A sealed battery rides on a mower's vibrating deck, on slopes of 40 degrees. It stands on a rubber mat in a tray, and this part holds it down from above. Datum: the middle of the battery's top.

- Battery: 77 mm wide, 181 mm long, 6.3 kg; its top edges are rounded to 3 mm.
- Two upright M6 rods stand 94 mm from the middle, one beyond each end.
- Two live terminals, 12 × 14 mm, are centred 26 mm to one side and 74 mm towards each end. Nothing metal may come near them.
- Upward load: 300 N in a jolt. Sideways: 40 N on the slope.
- The battery must come out without special tools.
- Rain and wet clippings.
- Two per machine, 800 a year.

The terminals decide the outline. A strap 25 mm wide runs along the battery's middle and passes them with 7.5 mm to spare. At the centre it widens into a cross 60 mm long, whose arms end well short of either terminal.

Each arm folds down over a long side as a 16 mm lip, with 0.5 mm of clearance. The lips stop the battery from sliding out sideways on a slope.

The rods pass through 6.6 mm holes. They stand only 6.5 mm outside the flat of the battery's top, so a jolt barely bends the strap: 150 N × 6.5 mm = 1 N·m, or 60 MPa in a 25 × 2 mm section. Two-millimetre DC01 sheet is therefore enough for the jolt, laser-cut and folded twice. The nuts can do worse: 1 N·m on an M6 thread, beyond what a lock nut's own drag takes, pulls about 830 N. That is 5.4 N·m, or 320 MPa, and bends the strap's ends for good. So each nut is run down until the strap lies on the battery, and then turned a quarter turn more. Those 0.25 mm spring the strap to at most 350 N per rod, or 140 MPa, which is still more than the jolt's 150 N. Powder coat keeps rust away. Two nuts release it.

CAD program (FreeCAD, mm):

```python
"""Battery clamp. Lies across the battery, with a lip over each of its long sides; two rods draw it down"""

import FreeCAD as App
import Part
from FreeCAD import Vector

SHEET = 2
BATTERY = (77, 181, 170)
CLAMP_W = 25
CLAMP_LIP = 16
CLAMP_LIP_W = 60
CLAMP_ROD = BATTERY[1] / 2 + 3.5


def rounded_block(half, top, r):
    """Block from the lips' lower edge up to top, with its two upper long edges rounded."""
    block = Part.makeBox(2 * half, CLAMP_LIP_W, top + CLAMP_LIP, Vector(-half, -CLAMP_LIP_W / 2, -CLAMP_LIP))
    edges = [e for e in block.Edges
             if e.CenterOfMass.z > top - 0.01 and abs(e.CenterOfMass.x) > half - 0.01]
    return block.makeFillet(r, edges)


deep = BATTERY[0] / 2 + SHEET + 0.5
length = 2 * CLAMP_ROD + 20

plate = Part.makeBox(CLAMP_W, length, SHEET, Vector(-CLAMP_W / 2, -length / 2, 0))
plate = plate.makeFillet(4, [e for e in plate.Edges if abs(e.CenterOfMass.z - SHEET / 2) < 0.01])
for y in (-CLAMP_ROD, CLAMP_ROD):
    plate = plate.cut(Part.makeCylinder(3.3, SHEET, Vector(0, y, 0)))

lips = rounded_block(deep, SHEET, 2 * SHEET).cut(rounded_block(deep - SHEET, 0, SHEET))

result = plate.fuse(lips).removeSplitter()
Part.show(result)
```
